Behind the teeth of an actuator's rack we need a bearing pad that runs on the cylinder wall. The bore is 83 mm, hard anodised and greased.

The rack offers a flat seat, 37.9 mm from the bore's axis, 29 mm long in the direction of travel and about 20 mm wide. It has two blind holes, 4 mm across and 2.8 mm deep, 14 mm apart along the travel.

The teeth press the rack outward. At worst, with the valve jammed open and 8 bar of air, the pad takes 2.9 kN. It slides 25 mm each way, 365,000 times, at -20 to 80 °C. Once the rack is in the bore, the pad can't lift off. There are two in each actuator, so 10,000 a year.

Acetal, injection moulded, runs quietly on the anodised wall and needs no machining.

The pad is 24 x 20 mm, which spreads 2.9 kN to about 6 MPa. Its back is flat, and its face is curved to a radius of 41.4 mm, 0.1 mm less than the bore's. In the middle it is 3.5 mm thick.

Two pegs of 3.8 mm stop it from sliding along the seat. They are 2.5 mm long, so they don't bottom in the 2.8 mm holes, and the flat back carries the load. They fit loosely, which makes the pad easy to place, but only grease holds it until the rack is in the bore. I accept that. The peg ends have small chamfers, and the sides taper by 1° to leave the mould.

The part in OpenSCAD (millimetres):

```openscad
/*
Piston guide.

The origin is on the rack's seat, midway between the two holes;
x runs along the travel, and z outward from the bore's axis to its wall.
*/

$fn = 96;

BORE_D = 83;
GUIDE_L = 24;
GUIDE_W = 20;
GUIDE_SEAT = 37.9;
PEG_D = 4;
PEG_L = 2.5;
PEG_PITCH = 14;
PLASTIC_PLAY = 0.2;  // across a moulded piece that runs or slips in

eps = 0.01;

module bore() {
    translate([0, 0, -GUIDE_SEAT])
        rotate([0, 90, 0])
            cylinder(d = BORE_D - PLASTIC_PLAY, h = 2 * GUIDE_L, center = true, $fn = 720);
}

module peg(chamfer = 0.3) {
    r = (PEG_D - PLASTIC_PLAY) / 2;
    rotate_extrude()
        polygon([
            [0, -PEG_L],
            [r - chamfer, -PEG_L],
            [r, -PEG_L + chamfer],
            [r, eps],
            [0, eps]
        ]);
}

module pegs() {
    for (x = [-PEG_PITCH / 2, PEG_PITCH / 2])
        translate([x, 0, 0])
            peg();
}

module block(height = 4, taper = 1) {
    inset = height * tan(taper);
    linear_extrude(
        height = height,
        scale = [1 - 2 * inset / GUIDE_L, 1 - 2 * inset / GUIDE_W]
    )
        square([GUIDE_L, GUIDE_W], center = true);
}

module guide() {
    union() {
        intersection() {
            block();
            bore();
        }
        pegs();
    }
}

guide();
```
